Design the near half of a loader crane's inner boom, which meets its opposite half on the boom's centre plane. A belly plate closes the box between them.

Datum: the main pivot, x along the boom, z up.
- 65 mm pins at (0, 0), (355, 100) for the lift lever, (660, 125) for the jib cylinder's foot, and (2200, 150) for the knuckle.
- A 95 mm sleeve passes through at (2160, 275).
- Belly plate: underside at z = 268, from x = 259 to 2,076, with both ends turned up to z = 425. The jib cylinder lies below it.
- The column's head and the levers fill 124 mm each side of the centre plane; links swing beyond 159 mm. Only the head's boss for the lift links, 124 mm across and centred 160 mm from the main pivot, reaches out to 159 mm; the heel must pass it.
- Lift lever and jib cylinder each push with up to 643 kN, shared by both halves. Rated moment 160 kNm at the pivot and 110 kNm at the knuckle.
- 400 a year; mass matters.

I make the web and half of the roof from one 8 mm plate. It is cut by laser and bent at a 30 mm inner radius, so the box has a single seam along the middle of its roof, open to the torch. Wear steel of 450 HB keeps the plate thin. The web's inner face is 127 mm from the centre plane, which clears the column's head by 3 mm, all but its boss for the lift links, and doublers still fit outside it.

The roof is at z = 470. The web is about 420 mm deep at the jib cylinder's foot, where that force enters, and about 210 mm toward the tip. There its lower edge runs a few millimetres below the belly plate, which leaves a ledge for the weld.

Both end pins sit in eyes of 85 mm radius. The heel's eye passes that boss by 160 - 62 - 85 = 13 mm. The lower edge enters the knuckle's eye in one 350 mm curve, since a notch there would start a crack; I estimate 570 MPa at the rated moment, still to be measured. The pin holes are bored in line with the other half after welding.

CAD program (OpenSCAD, mm):

```openscad
// Inner boom near side. Half of the inner boom: a web with its top flange bent in to the middle.

$fn = 96;

SEAM_GAP = 0.3;
PIN_D = 65;
ANCHOR_SLEEVE_D = 95;
INNER_HALF = 135;
INNER_T = 8;
INNER_R = 30;
INNER_TOP = 470;
INNER_BACK = [250, 2100];
BELLY_UP = 425;
LEVER_PIN = [355, 100];
JIB_FOOT = [660, 125];
JIB_ANCHOR = [2160, 275];
KNUCKLE = [2200, 150];
HEEL_R = 85;
TIP_R = 75;
HEEL_BACK = [164, 341];
HEEL_FRONT = [325, 33];
CHIN = [2125, 106]; // the belly line runs into the knuckle's eye with no notch
BELLY_LINE = [[500, 58, 400], [665, 44, 200], [1083, 162, 2000], [1367, 222, 2000], [1651, 262, 1500], [1980, 264, 350]];
ARC_STEPS = 32; // facets in a rounded corner

function xy(p) = [p[0], p[1]];
function unit(v) = v / norm(v);

// The arc of radius r that rounds corner p between its neighbours a and b
function fillet(a, p, b, r) =
    let (
        u = unit(a - p),
        v = unit(b - p),
        half = acos(u * v) / 2,
        centre = p + unit(u + v) * r / sin(half),
        from = p + u * r / tan(half) - centre,
        start = atan2(from[1], from[0]),
        sweep = sign(cross(-u, v)) * (180 - 2 * half)
    )
    [for (i = [0 : ARC_STEPS])
        let (angle = start + sweep * i / ARC_STEPS)
        centre + r * [cos(angle), sin(angle)]];

// A polygon; a third number rounds that corner.
module outline(points) {
    n = len(points);
    polygon([
        for (i = [0 : n - 1])
            let (p = points[i])
            each len(p) > 2
                ? fillet(xy(points[(i + n - 1) % n]), xy(p), xy(points[(i + 1) % n]), p[2])
                : [p]
    ]);
}

HEEL_PINS = [[0, 0], LEVER_PIN, JIB_FOOT];

inner = INNER_HALF - INNER_T;
top = INNER_TOP - INNER_T;
back = INNER_BACK[0];
front = INNER_BACK[1];

// The section of the bent plate
module web() {
    translate([-200, 0, 0])
        rotate([90, 0, 90])
            linear_extrude(2600)
                outline([
                    [0, top],
                    [-inner, top, INNER_R],
                    [-inner, -150],
                    [-INNER_HALF, -150],
                    [-INNER_HALF, INNER_TOP, INNER_R + INNER_T],
                    [0, INNER_TOP]
                ]);
}

// The side view: the boom with its heel and its tip
module profile() {
    outline([
        [back, INNER_TOP + 1],
        [back, BELLY_UP],
        [178, BELLY_UP, 15],
        HEEL_BACK,
        HEEL_FRONT,
        each BELLY_LINE,
        CHIN,
        [front, BELLY_UP],
        [front, INNER_TOP + 1]
    ]);
}

module heel() {
    hull() {
        circle(r = HEEL_R);
        polygon([[0, 0], HEEL_FRONT, HEEL_BACK]);
    }
}

module tip() {
    hull() {
        translate(KNUCKLE) circle(r = HEEL_R);
        translate(JIB_ANCHOR) circle(r = TIP_R);
        polygon([JIB_ANCHOR, [front, BELLY_UP], CHIN]);
    }
}

module silhouette() {
    profile();
    heel();
    tip();
}

module pins() {
    for (p = [each HEEL_PINS, KNUCKLE])
        translate(p) circle(d = PIN_D);
}

module anchor() {
    translate(JIB_ANCHOR) circle(d = ANCHOR_SLEEVE_D + SEAM_GAP);
}

intersection() {
    web();
    rotate([90, 0, 0])
        linear_extrude(400, center = true)
            difference() {
                silhouette();
                pins();
                anchor();
            }
}
```
